In a rover's differential, one of these gears on each side ties a suspension shaft to a common idler, 60 gears a year. The idler has 16 teeth of module 3 and turns on an axis that crosses the shaft's at right angles; from that crossing, the 7.98 mm shaft begins at 20 mm, has a flat 3 mm from its centre up to 38 mm and a tapped M3 cross hole at 34 mm, and enters a ball bearing at 40 mm whose inner ring is 12.5 mm across. The gear swings 25 degrees each way, slowly, holding 0.75 N m with knocks of 1.5, unlubricated inside a dry body, and must go on after the bearing is in place.

Equal turning on both sides asks only that the two side gears be alike. With the idler's own tooth count they also share its 45 degree cone and tooth form, so this is a mitre gear with 16 teeth of module 3, 11 mm wide. A knock of 1.5 N m at the 20 mm mean radius puts 75 N on a tooth, about 8 MPa at its root. Printed PLA carries that at this slow swing, and 60 a year don't justify cut gears.

The torque enters through the shaft's flat. The matching flat in the bore is 17 mm long, which keeps the mean pressure near 22 MPa in a knock.

The gear's distance from the crossing sets the mesh. A 24 mm hub therefore reaches back to the bearing, and ends in a 12 mm nose that touches only the inner ring. The cross screw passes through a slot 1 mm longer than its width: the gear is pushed against the bearing first, then clamped. It prints hub down with the teeth up, on supports under the hub's 6 mm step and the web's 7 mm ledge.

The model, in FreeCAD:

```python
"""Side gear."""

import math

import FreeCAD as App
import Part
from FreeCAD import Vector

SEAM = 0.2
B608 = (8, 12.5, 22, 7)
SHAFT_FLAT = 3
SHAFT_FLAT_END = 38
SHAFT_SCREW_Y = 34
ROCKER_BEARINGS_Y = (40, 77)
BEVEL_M, BEVEL_TEETH, BEVEL_FACE, BEVEL_PLAY, BEVEL_WEB, BEVEL_HUB_R, BEVEL_SCREW_SEAT = 3, 16, 11, 0.2, (20, 29), 12, 9


def lever(a, d_a, b, d_b, x):
    """Two circles and the straight flanks between them, upright in the (y, z) plane at x."""
    half_a, half_b = d_a / 2, d_b / 2
    right = [Vector(x, half_a, a), Vector(x, half_b, b)]
    left = [Vector(x, -half_a, a), Vector(x, -half_b, b)]
    return Part.Face(Part.Wire([
        Part.LineSegment(right[0], right[1]).toShape(),
        Part.Arc(right[1], Vector(x, 0, b + half_b), left[1]).toShape(),
        Part.LineSegment(left[1], left[0]).toShape(),
        Part.Arc(left[0], Vector(x, 0, a - half_a), right[0]).toShape(),
    ]))


def turned_z(profile):
    """Revolves an (r, z) profile about the z axis."""
    points = [Vector(r, 0, z) for r, z in profile]
    face = Part.Face(Part.makePolygon(points + points[:1]))
    return face.revolve(Vector(0, 0, 0), Vector(0, 0, 1), 360)


def tooth_outline(module, teeth, play):
    """(across, height over the pitch line) along one flank of a 20 degree involute tooth, from root to tip."""
    pitch = module * teeth / 2
    base = pitch * math.cos(math.radians(20))

    def involute(r):
        a = math.acos(min(base / r, 1))
        return math.tan(a) - a

    flank = []
    for height in (-1.6, -0.8, -0.4, 0, 0.35, 0.7, 1):
        r = pitch + height * module
        half = (math.pi * module - play) / 4 / pitch + involute(pitch) - involute(r)
        flank.append((r * math.sin(half), r * math.cos(half) - pitch))
    return flank


def spline(points):
    curve = Part.BSplineCurve()
    curve.interpolate(points)
    return curve.toShape()


def tooth(flank, r, size):
    """The tooth's outline square to the pitch cone at radius r, scaled about the apex."""
    k = math.sqrt(0.5)
    right = [Vector(r + k * h, a, r - k * h) * size for a, h in flank]
    back = [Vector(r + k * h, -a, r - k * h) * size for a, h in flank[::-1]]
    return Part.Wire([
        Part.LineSegment(right[0], right[1]).toShape(),
        spline(right[1:]),
        Part.LineSegment(right[-1], back[0]).toShape(),
        spline(back[:-1]),
        Part.LineSegment(back[-2], back[-1]).toShape(),
        Part.LineSegment(back[-1], right[0]).toShape(),
    ])


def bevel_wheel():
    """A mitre gear whose pitch cone has its apex at the origin and opens toward +z; a gap lies along +x."""
    r, k = BEVEL_M * BEVEL_TEETH / 2, math.sqrt(0.5)
    toe, drop = 1 - BEVEL_FACE * k / r, 1.25 * BEVEL_M * k
    heel_root, toe_root = (r - drop, r + drop), ((r - drop) * toe, (r + drop) * toe)
    front, back = BEVEL_WEB
    wheel = turned_z([(0, front), (2 * r * toe - front, front), toe_root, heel_root, (2 * r - back, back), (0, back)])
    form = tooth_outline(BEVEL_M, BEVEL_TEETH / k, BEVEL_PLAY * 2)
    one = Part.makeLoft([tooth(form, r, 1), tooth(form, r, toe)], True, True)
    teeth = [one.rotated(Vector(0, 0, 0), Vector(0, 0, 1), (i + 0.5) * 360 / BEVEL_TEETH) for i in range(BEVEL_TEETH)]
    return wheel.fuse(teeth).removeSplitter()


# A mitre gear of the differential, on the flat of a rocker shaft. It is slid up to its bearing, and clamped there by a cross screw in a short slot
nose, bore = ROCKER_BEARINGS_Y[0], B608[0] + SEAM
hub = Part.makeCylinder(BEVEL_HUB_R, nose - 1 - BEVEL_WEB[1], Vector(0, 0, BEVEL_WEB[1]))
collar = Part.makeCylinder((B608[1] - 0.5) / 2, 1, Vector(0, 0, nose - 1))
gear = bevel_wheel().fuse([hub, collar]).removeSplitter()

# The bore has a lead-in at its mouth, and a flat toward +x up to the end of the shaft's flat
shaft = turned_z([(0, 0), (bore / 2, 0), (bore / 2, nose - 0.5), (bore / 2 + 0.5, nose), (0, nose)])
flat = Part.makeBox(bore, bore, SHAFT_FLAT_END - 1, Vector(SHAFT_FLAT + SEAM / 2, -bore / 2, 0))
gear = gear.cut(shaft.cut(flat))

for d, xs in ((3 + SEAM, (-BEVEL_HUB_R - 1, BEVEL_HUB_R + 1)), (6.4, (BEVEL_SCREW_SEAT, BEVEL_HUB_R + 1))):
    slot = lever(SHAFT_SCREW_Y - 0.5, d, SHAFT_SCREW_Y + 0.5, d, xs[0])
    gear = gear.cut(slot.extrude(Vector(xs[1] - xs[0], 0, 0)))

result = gear.removeSplitter()
Part.show(result)
```
